Each rotor of a toy quadcopter is driven through one pair of fine gears. This part keeps motor and rotor shaft at their distance. Datum: the rotor axis, and the seam plane between the two shells that enclose it.

- Motor: 7 mm can, parallel to the rotor axis and 7.8 mm inboard, from 5.6 mm below the seam to 10.4 mm above. It enters from above with its 3.8 mm pinion already fitted. It runs warm and must not turn.
- The gears tolerate 0.1 mm of centre error.
- Two oiled bushes, 4.6 mm outside and 1.6 mm long, carry the shaft. Their outer faces lie 4.1 mm below and 7.1 mm above the seam.
- The shells leave a 1.2 mm gap under the seam at two 1.4 mm screws, 15.3 mm inboard and 2.9 mm to each side. Outboard they form a 3.5 mm bore along the seam, ending 15.3 mm out.
- A bumper, seated 15.4 mm out, is held by a 1.4 mm screw driven into the end of that bore.
- Rotor: 0.34 N lift, 6 mN m peak.
- 600,000 a year.

Centre distance is the whole point, so motor and bushes sit in one piece and no assembly gap enters the mesh. It is moulded in nylon, which bears the bushes' oil and the motor's warmth.

The motor's sleeve is 9.5 mm outside with a 6.94 mm bore. Four crush ribs stand in to 6.9 mm and keep the can from turning. Its floor is 1 mm thick, with a 4.4 mm hole that lets the pinion through from above.

Beside it stands a 7.2 mm tower. Bush seats of 4.54 mm at its two ends give 0.06 mm of press.

A 1.2 mm deck at the seam joins the two and runs inboard into a tab that the shells clamp, with open slots for the screws. Outboard a 3.4 mm nose fills the shells' bore. Its 1.1 mm pilot, 6 mm deep, takes the bumper's screw, so the screw bites in one solid piece and not across the seam. That pilot costs the mould one slide.

CAD program (build123d, mm):

```python
"""Motor carrier. Nylon, which bears the bushes' oil and the motor's warmth. It holds the motor and the two bushes side by side. Each bush is shut in between its shoulder and its neighbour on the shaft: the gear below, the propeller's collar above.
The tab is clamped between the shells; the nose lies in their bore and takes the bumper's screw.
The origin is on the rotor axis, 18.5 below the seam; x points outboard and z up."""

from math import radians, tan
from build123d import *

SEAM = 18.5
RIB = 0.9
DRAFT = 1
PILOT_D = 1.1
PILOT_DEPTH = 6
CLEAR_D = 1.6
BOSS_D = 3.3
POD_SCREW_X, POD_SCREW_Y = -15.3, 2.9
POD_SCREWS = [(POD_SCREW_X, POD_SCREW_Y), (POD_SCREW_X, -POD_SCREW_Y)]
MODULE = 0.3
PINION_TEETH = 10
GEAR_TEETH = 42
MOTOR_X = -MODULE * (PINION_TEETH + GEAR_TEETH) / 2
GEAR_Z = 9.6
GEAR_HUB_LENGTH = 4.6
MOTOR_Z = 12.9
END_PLAY = 0.2
BUSH_LENGTH = 1.6
BUSH_SEAT_D = 4.54
TOWER_D, TOWER_BORE, TOWER_BOTTOM, TOWER_TOP = 7.2, 3.9, GEAR_Z + GEAR_HUB_LENGTH + END_PLAY, 25.6
SLEEVE_D, SLEEVE_BORE, SLEEVE_BOTTOM, SLEEVE_TOP, SLEEVE_HOLE_D, SLEEVE_SLOT, SLEEVE_GRIP = 9.5, 6.94, 11.9, 21, 4.4, 3, 2.8
CRUSH_RIB_D, CRUSH_BORE = 1, 6.9  # four ribs stand proud of the seat, and keep the motor from turning when the nylon is damp and warm
DECK, TAB_WIDTH, NOSE_D = 1.2, 7, 3.4
COLLAR_END = 13.2
SPIGOT_END = 15.4


def rib(x0, x1, y0, y1, tip, root, draft=DRAFT):
    """A rib or core blade along z: these sizes at its tip, wider toward its root."""
    grow = abs(root - tip) * tan(radians(draft))
    face = Face.make_rect(abs(x1 - x0) + 2 * grow, abs(y1 - y0) + 2 * grow, Plane(((x0 + x1) / 2, (y0 + y1) / 2, root), x_dir=(1, 0, 0), z_dir=(0, 0, tip - root)))
    return Solid.extrude_taper(face, (0, 0, tip - root), draft) if draft else Solid.extrude(face, (0, 0, tip - root))


def turned(*points):
    """A body turned about z from the corners (radius, height) of its section."""
    return Solid.revolve(Face(Wire.make_polygon([(r, 0, z) for r, z in points])), 360, Axis.Z)


def across_arm(x):
    """The plane square to the x axis at x, centred on the seam."""
    return Plane((x, 0, SEAM), x_dir=(0, 0, 1), z_dir=(1, 0, 0))


with BuildPart() as p:
    with BuildSketch(Plane.XY.offset(SEAM - DECK)):
        with Locations((POD_SCREW_X, 0)):
            Rectangle(BOSS_D + 0.8, TAB_WIDTH)
        Polygon((POD_SCREW_X, -POD_SCREW_Y), (0, -POD_SCREW_Y), (COLLAR_END - 4, -1), (COLLAR_END - 4, 1), (0, POD_SCREW_Y), (POD_SCREW_X, POD_SCREW_Y), align=None)
        with Locations(*[(x, y * 1.5) for x, y in POD_SCREWS]):
            SlotCenterToCenter(POD_SCREW_Y, CLEAR_D, rotation=90, mode=Mode.SUBTRACT)
    extrude(amount=DECK)
    for x, d, bottom, top in ((0, TOWER_D, TOWER_BOTTOM, TOWER_TOP), (MOTOR_X, SLEEVE_D, SLEEVE_BOTTOM, SLEEVE_TOP)):
        with Locations((x, 0)):
            add(turned((0, bottom), (d / 2 - 0.1, bottom), (d / 2, SEAM), (d / 2 - 0.1, top), (0, top)))
    add([rib(MOTOR_X, 0, -RIB / 2, RIB / 2, z, SEAM) for z in (TOWER_BOTTOM, SLEEVE_TOP - 0.5)])
    with BuildSketch(across_arm(TOWER_D / 2 - 1)):
        Circle(NOSE_D / 2)
    extrude(amount=SPIGOT_END - TOWER_D / 2 + 1)
    with BuildSketch(across_arm(SPIGOT_END)):
        Circle(PILOT_D / 2)
    extrude(amount=-PILOT_DEPTH, mode=Mode.SUBTRACT)
    seat, bore = BUSH_SEAT_D / 2, TOWER_BORE / 2
    add(turned((0, TOWER_BOTTOM), (seat + 0.15, TOWER_BOTTOM), (seat, TOWER_BOTTOM + 0.3), (seat, TOWER_BOTTOM + BUSH_LENGTH), (bore + 0.05, TOWER_BOTTOM + BUSH_LENGTH), (bore, SEAM),
               (bore + 0.08, TOWER_TOP - BUSH_LENGTH), (seat, TOWER_TOP - BUSH_LENGTH), (seat, TOWER_TOP - 0.3), (seat + 0.15, TOWER_TOP), (0, TOWER_TOP)), mode=Mode.SUBTRACT)
    grip, seat_top = SLEEVE_BORE / 2, MOTOR_Z + SLEEVE_GRIP
    with Locations((MOTOR_X, 0)):
        add(turned((0, SLEEVE_BOTTOM), (SLEEVE_HOLE_D / 2, SLEEVE_BOTTOM), (SLEEVE_HOLE_D / 2, MOTOR_Z), (grip, MOTOR_Z), (grip, seat_top), (grip + 0.13, seat_top + 0.3), (grip + 0.24, SLEEVE_TOP), (0, SLEEVE_TOP)), mode=Mode.SUBTRACT)
        add(rib(-SLEEVE_SLOT / 2, SLEEVE_SLOT / 2, -SLEEVE_D, SLEEVE_D, SEAM + 0.5, SLEEVE_TOP + 1), mode=Mode.SUBTRACT)
        r = CRUSH_RIB_D / 2
        with PolarLocations(CRUSH_BORE / 2 + r, 4, 45):
            add(turned((0, MOTOR_Z), (r, MOTOR_Z), (r, seat_top), (r - 0.09, SLEEVE_TOP - 1), (r / 2, SLEEVE_TOP - 0.2), (0, SLEEVE_TOP - 0.2)))

result = p.part
```
